At the bottom of a moulded case, this piece lies under eight foam supports that carry a 25 kg camera, under the stacked foam layers that line the walls, and under a carton standing on edge. The case inside measures 609.7 x 449.7 mm at its floor, widens upward by 1° on each side, and has upright corners of about 13 mm radius and a 10 mm radius between wall and floor. Dropped flat, the supports press on it with about 3.3 kN over 34,700 mm²; it has to stay in place without glue on the shell, give the supports and the lowest wall layer something to be welded to, and take no more than 30 mm of height. The yearly need is 3,000.

The floor adds crush depth under everything in the case and ties the supports together. I use closed-cell polyethylene foam, which takes up no water and welds to blocks of the same foam. At 3.3 kN over 34,700 mm² it bears about 95 kPa in the fall, to be proved by a drop test.

It is 25 mm thick and routed from plank to 612.7 x 452.7 mm. That is 1.5 mm too large on each side, so it holds by its own pressure; glue would grip the shell poorly.

A 6 mm bevel round the lower edge lets it sit down past the shell's 10 mm floor radius, where the foam is squeezed by about 2 mm at most. The piece also has one 12 mm through hole.

The model, in CadQuery:

```python
"""Foam floor."""

from math import radians, tan
import cadquery as cq

LENGTH, WIDTH, CORNER_R = 620, 460, 18
BASE_DEPTH = 296
DRAFT = 1
FOAM_FIT, BEVEL = 1.5, 6
FLOOR_T = 25
FLOOR_HOLE, FLOOR_HOLE_D = (-134, 103), 12


def slope(height, angle=DRAFT):
    return height * tan(radians(angle))


def rim(out):
    """The opening's outline, moved outward."""
    return (
        cq.Sketch()
        .rect(LENGTH + 2 * out, WIDTH + 2 * out)
        .vertices()
        .fillet(CORNER_R + out)
        .reset()
    )


floor = (
    cq.Workplane("XY")
    .placeSketch(rim(FOAM_FIT - slope(BASE_DEPTH)))
    .extrude(FLOOR_T)
    .faces("<Z")
    .edges()
    .chamfer(BEVEL)
    .faces(">Z")
    .workplane(origin=(0, 0, 0))
    .pushPoints([FLOOR_HOLE])
    .hole(FLOOR_HOLE_D)
)

result = floor
```
